The lid of a blotting unit presses the upper electrode on a wet stack by weight alone. It must open with 10 N at most, by one gloved hand at the front right. A label on the base at the front left, ahead of x = -151, stays in view.

Datum: on the bench under the electrode's middle, x rearward, y left.
- The electrode's frame, 280 x 252 mm, hangs from four 3.5 mm screws at (±84, ±84), seated at z = 73.5. Its crowned back peaks at z = 82.5.
- Two pivot pins with 6 mm shanks lie on the axis x = 182, z = 47. They are secured from inside the lid.
- Guides on the base stand at y = ±114.6, and spring contacts press inward-facing cheeks at y = ±92 with up to 3 N.
- A metal strap 0.46 mm thick runs at z = 72, y = 67.5 to 90, and down the left cheek.

The base is 457 x 378 mm and the closed height limit is 100 mm. Volume: 1,500 a year.

I mould the lid in ABS as a 4 mm crowned plate; the crown follows the frame's back and stiffens it.

A tongue at the front right reaches about x = -233 and leaves the label clear. With frame and electrode the lid weighs about 13 N, some 177 mm from the axis. A hand on the tongue is 403 mm away and lifts a little under 6 N.

The two lugs span y = 92 to 114, which leaves 0.6 mm to the guides. They are hollow, with side walls of about 3 mm, so they sink far less than solid ones and a clip can be fitted inside. The walls still meet the 4 mm plate about 3.5 mm thick, where 2.4 mm is the usual most, so faint sink marks may show on the crown above; I accept them, as they don't affect the lid's work. Their 6.1 mm pin holes are drilled in a jig, which saves slides in the mould.

Ribs 2 mm thick, half the plate, form a channel for the strap. The left cheek is set back by 0.46 mm, so the strap's face lies at y = 92 like the bare cheek on the right. Four 7 mm bosses take the frame's screws in blind 2.8 mm pilots.

The model, in FreeCAD:

```python
"""Lid."""

from math import radians, sqrt, tan

import FreeCAD as App
import Part
from FreeCAD import Vector

CROWN_X = 15
CROWN_R = 2100
HINGE_X = 182
HINGE_Z = 47
GUIDE_Y = 119
SHANK_HOLE = 6.1
LUG_Y, LUG_X, LUG_Z = (92, 114), (172.5, 192), 40
LUG_WALL = 3
LUG_BACK = 2.2
LUG_DRAFT = 0.5
LID_Z, LID_T, LID_LEAN, LID_EDGE_Z = 83.5, 4, 12, 62
LID_WAIST_X, LID_WAIST_Y, LID_SIDE_R = 15, 161, 2600
LID_FRONT_X, LID_FRONT_R, LID_REAR_X = -151, 2400, 196
TONGUE_X, TONGUE_Y, TONGUE_R = -236, -41.5, 760
LID_CORNER, LID_REAR_CORNER, LID_THROAT = 7, 16, 12
RIB_T, CHANNEL_Y, CHANNEL_Z, CROSS_RIB_X = 2, 65, 71, 172
BEAD_X, BEAD_Y, BEAD_H = 160.5, 145, 0.5
PLATE_L = 280
FRAME_SEAT = 73.5
BAY = 28
TRAY_FIXINGS = [(x * 84, y * 3 * BAY) for x in (-1, 1) for y in (-1, 1)]
PILOT = 2.8
PILOT_DEEP = 8
BOSS_D = 7
STRAP_T = 0.46
STRAP_Z = 72
SIDES, SKY = (1, -1), 90


def slope(angle):
    return tan(radians(angle))


def drafted(xs, ys, z0, z1, draft):
    """A rectangle between two x and two y at z0, carried to z1 and narrowing on the way."""
    (x0, x1), (y0, y1) = sorted(xs), sorted(ys)
    inset = abs(z1 - z0) * slope(draft)
    low, high = (0, inset) if z1 > z0 else (inset, 0)
    # makeWedge tapers along y, so it is drawn lying down and then stood up
    wedge = Part.makeWedge(
        x0 + low, min(z0, z1), -y1 + low, -y1 + high, x0 + high,
        x1 - low, max(z0, z1), -y0 - low, -y0 - high, x1 - high,
    )
    return wedge.rotated(Vector(0, 0, 0), Vector(1, 0, 0), 90)


def flared(xs, ys, z0, z1, draft):
    """The rectangle at z0, widening toward z1."""
    return drafted(xs, ys, z0, z1, -draft)


def pins(places, d, z0, z1, draft=0.5):
    """Bosses or core pins, d across at their free end z0."""
    h = abs(z1 - z0)
    return [
        Part.makeCone(d / 2, d / 2 + h * slope(draft), h, Vector(x, y, z0), Vector(0, 0, z1 - z0))
        for x, y in places
    ]


def ball(z):
    """The sphere of the lid's crown, with its top at z."""
    sphere = Part.makeSphere(CROWN_R + z - LID_Z)
    # the seam is turned to the underside, away from the lid
    sphere = sphere.rotated(Vector(0, 0, 0), Vector(0, 1, 0), 90)
    return sphere.translated(Vector(CROWN_X, 0, LID_Z - CROWN_R))


def gate_tab(x):
    """A tab in the middle of the lid's rear edge, where the runner is cut off"""
    return drafted((LUG_X[1] - 2, x), (-4, 4), 0, SKY, 0).common(ball(LID_Z + 2.5)).cut(ball(LID_Z))


def cheek(z):
    """The left lug's inner face, set back by the strap's tab that lies on it."""
    return LUG_Y[0] + STRAP_T - (z - HINGE_Z) * slope(LUG_DRAFT)


def crossing(a, ra, b, rb):
    """Where the circles about a and b cross, on the left going from a to b."""
    length = (b - a).Length
    u = (b - a) / length
    along = (ra**2 - rb**2 + length**2) / (2 * length)
    return a + u * along + Vector(-u.y, u.x, 0) * sqrt(ra**2 - along**2)


def toward(centre, r, point):
    """The point at r from the centre, in the direction of another point."""
    return centre + (point - centre).normalize() * r


def arc(a, b, centre):
    """The short arc from a to b about the centre."""
    middle = toward(centre, (a - centre).Length, (a + b) * 0.5)
    return Part.Arc(a, middle, b).toShape()


drilled = True

# centres of the plan's curved sides
left = Vector(LID_WAIST_X, LID_WAIST_Y + LID_SIDE_R, 0)
right = Vector(LID_WAIST_X, -LID_WAIST_Y - LID_SIDE_R, 0)
tongue = Vector(TONGUE_X + TONGUE_R, 0, 0)
ends = [Vector(LID_FRONT_X - y**2 / 2 / LID_FRONT_R, y, 0) for y in (TONGUE_Y, 200)]
front = crossing(ends[0], LID_FRONT_R, ends[1], LID_FRONT_R)

# centres of the plan's corner fillets
x = LID_REAR_X - LID_REAR_CORNER
y = left.y - sqrt((LID_SIDE_R + LID_REAR_CORNER) ** 2 - (x - left.x) ** 2)
rear_left, rear_right = Vector(x, y, 0), Vector(x, -y, 0)
front_left = crossing(left, LID_SIDE_R + LID_CORNER, front, LID_FRONT_R + LID_CORNER)
y = TONGUE_Y + LID_THROAT
throat = Vector(front.x + sqrt((LID_FRONT_R - LID_THROAT) ** 2 - (y - front.y) ** 2), y, 0)
y = TONGUE_Y - LID_CORNER
tongue_left = Vector(tongue.x - sqrt((TONGUE_R - LID_CORNER) ** 2 - y**2), y, 0)
tongue_right = crossing(right, LID_SIDE_R + LID_CORNER, tongue, TONGUE_R - LID_CORNER)


def plan(z, inset):
    """The lid's outline at z, with its sides moved in by the inset."""
    side_r, front_r, tongue_r = LID_SIDE_R + inset, LID_FRONT_R + inset, TONGUE_R - inset
    rear_x, tongue_y = LID_REAR_X - inset, TONGUE_Y - inset
    # each corner: its centre, its two ends, and the centre of the side that follows
    corners = [
        (rear_right, toward(right, side_r, rear_right), Vector(rear_x, rear_right.y, 0), None),
        (rear_left, Vector(rear_x, rear_left.y, 0), toward(left, side_r, rear_left), left),
        (front_left, toward(left, side_r, front_left), toward(front, front_r, front_left), front),
        (throat, toward(front, front_r, throat), Vector(throat.x, tongue_y, 0), None),
        (tongue_left, Vector(tongue_left.x, tongue_y, 0), toward(tongue, tongue_r, tongue_left), tongue),
        (tongue_right, toward(tongue, tongue_r, tongue_right), toward(right, side_r, tongue_right), right),
    ]
    edges = []
    for i, (centre, a, b, side) in enumerate(corners):
        c = corners[(i + 1) % len(corners)][1]
        edges.append(arc(a, b, centre))
        edges.append(arc(b, c, side) if side else Part.LineSegment(b, c).toShape())
    return Part.Wire(edges).translated(Vector(0, 0, z))


profile = [(LUG_X[0] + 1, LUG_Z), (LUG_X[1] - 1, LUG_Z), (LUG_X[1], SKY), (LUG_X[0] - 1, SKY)]
points = [Vector(x, 0, z) for x, z in profile]
lugs = Part.Face(Part.makePolygon(points + points[:1])).extrude(Vector(0, 2 * LUG_Y[1], 0))
for x, r in ((LUG_X[0] + 1, HINGE_Z - LUG_Z), (LUG_X[1] - 1, LUG_BACK)):
    corner = Vector(x, LUG_Y[1], LUG_Z)
    lugs = lugs.makeFillet(r, [e for e in lugs.Edges if e.CenterOfMass.isEqual(corner, 0.01)])
sides = flared((150, 200), LUG_Y, HINGE_Z, SKY, LUG_DRAFT).fuse(drafted((150, 200), LUG_Y, HINGE_Z, 0, LUG_DRAFT))
lugs = lugs.common(sides.removeSplitter())
lugs = lugs.cut(
    drafted((150, LUG_X[1] - 1 - LUG_BACK), (LUG_Y[0] + LUG_WALL, LUG_Y[1] - LUG_WALL), LUG_Z, SKY, LUG_DRAFT)
)
for y in (CHANNEL_Y, LUG_Y[0] + LUG_WALL / 2):  # the strap's channel
    lugs = lugs.fuse(
        flared((PLATE_L / 2 + 1, LUG_X[1] - 6), (y - RIB_T / 2, y + RIB_T / 2), CHANNEL_Z, SKY, LUG_DRAFT)
    )
lugs = lugs.fuse(lugs.mirror(Vector(0, 0, 0), Vector(0, 1, 0)))
lugs = lugs.fuse(
    flared((CROSS_RIB_X - RIB_T / 2, CROSS_RIB_X + RIB_T / 2), (-CHANNEL_Y, CHANNEL_Y), STRAP_Z, SKY, 1)
)
lugs = lugs.cut(drafted((LUG_X[0] - 1, 200), (LUG_Y[0] - 1, cheek(LUG_Z)), LUG_Z, STRAP_Z + 1, LUG_DRAFT))
lugs = lugs.fuse(pins(TRAY_FIXINGS, BOSS_D, FRAME_SEAT, SKY)).removeSplitter()

top = LID_Z + LID_T + 1
lid = Part.makeLoft([plan(LID_EDGE_Z, 0), plan(top, (top - LID_EDGE_Z) * slope(LID_LEAN))], True, True)
lid = lid.common(ball(LID_Z + LID_T)).cut(ball(LID_Z))
crown = [f for f in lid.Faces if isinstance(f.Surface, Part.Sphere) and f.Surface.Radius > CROWN_R + LID_T / 2]
lid = lid.makeFillet(1, crown[0].Edges)
lid = lid.fuse(lugs.common(ball(LID_Z + 1)))
lid = lid.fuse(gate_tab(LID_REAR_X - 1.5))
for s in SIDES:  # a low bead beside each channel
    bead = drafted(
        (BEAD_X - RIB_T / 2, BEAD_X + RIB_T / 2), (s * (LUG_Y[0] + LUG_WALL / 2), s * BEAD_Y), LID_EDGE_Z, SKY, 0
    )
    lid = lid.fuse(bead.common(ball(LID_Z + 1)).cut(ball(LID_Z - BEAD_H)))
lid = lid.removeSplitter()
lid = lid.cut(pins(TRAY_FIXINGS, PILOT, FRAME_SEAT + PILOT_DEEP, FRAME_SEAT))
if drilled:
    lid = lid.cut(
        Part.makeCylinder(SHANK_HOLE / 2, 2 * GUIDE_Y, Vector(HINGE_X, -GUIDE_Y, HINGE_Z), Vector(0, 1, 0))
    )

result = lid
Part.show(result)
```
